A tripod leg needs a brace under it that takes about 2.6 kN of pull between the hub and the castor's socket. Its ends meet upright faces: the hub's ridge, 52 mm above the floor, and the near side of the socket, 674.3 mm further out and 137 mm above the floor. The hub's foot plate reaches 11.8 mm out under the hub end, its top 47 mm above the floor. A 1.5 mm turn-button sits on top of the brace, 69.8 mm out from the hub, held by an M3 x 16 screw and lock nut that go square through the brace; 2,400 are made a year for use on dusty, damp sites.

Pull alone calls for a plain round rod. I take 9.525 mm bar in S235, which also leaves the M3 x 16 screw long enough for button and nut.

The ends are 679.6 mm apart along the rod, which rises 7.2 degrees. Both are sawn on that slant, so they stand upright against hub and socket. At the socket the weld goes all round. At the hub the foot plate lies only 0.2 mm below the rod, so the weld goes up both sides and over the top. That leaves about 22 mm of weld; with a 2 mm throat the stress is 2,600 / (22 × 2) = 59 MPa, which is low for S235.

The button's screw needs a 3.2 mm cross hole, 70.4 mm along the rod from the hub. That is the weakest section: about 41 mm² remain, so the stress is 2,600 / 41 = 63 MPa, far below yield. The hole is drilled in a jig, and the rod is powder-coated with the welded frame.

The model, in CadQuery:

```python
"""Centre rod."""

import cadquery as cq
from math import atan2, cos, degrees, dist, radians, tan

T_MAST = 1.9
T_LUG = 4.76
VEE_X = -56
COVER_R = 3
SPACER = 5.8
COVER_OUT = COVER_R + T_MAST
BASE_R = 750
LEG_W = 19.05
HUB_R = COVER_OUT + (SPACER - T_LUG) / 2
RIDGE_R = HUB_R + T_LUG
RIDGE_X = VEE_X - RIDGE_R
ROD_D, ROD_LOW, ROD_HIGH = 9.525, 52, 137
CATCH_X = -136
CATCH_HOLE = 3.2


def heading(a, b):
    return degrees(atan2(b[1] - a[1], b[0] - a[0]))


CENTRE_L = BASE_R - LEG_W / 2 + RIDGE_X
CENTRE_ROD = ((0, ROD_LOW), (CENTRE_L, ROD_HIGH))
CATCH_AT = (RIDGE_X - CATCH_X) / cos(radians(heading(*CENTRE_ROD)))


def brace_rod(ends):
    """Rod along x, mitred so that both ends stand upright when it is in place."""
    length, slope = dist(*ends), heading(*ends)
    lean = ROD_D * tan(radians(slope))
    mitred = (
        cq.Workplane("XZ")
        .polyline([
            (-lean, -ROD_D),
            (length - lean, -ROD_D),
            (length + lean, ROD_D),
            (lean, ROD_D),
        ])
        .close()
        .extrude(ROD_D, both=True)
    )
    return (
        cq.Workplane("YZ")
        .workplane(offset=-ROD_D)
        .circle(ROD_D / 2)
        .extrude(length + 2 * ROD_D)
        .intersect(mitred)
    )


catch_hole = (
    cq.Workplane("XY")
    .center(CATCH_AT, 0)
    .circle(CATCH_HOLE / 2)
    .extrude(ROD_D, both=True)
)
rod = brace_rod(CENTRE_ROD).cut(catch_hole)

result = rod
```
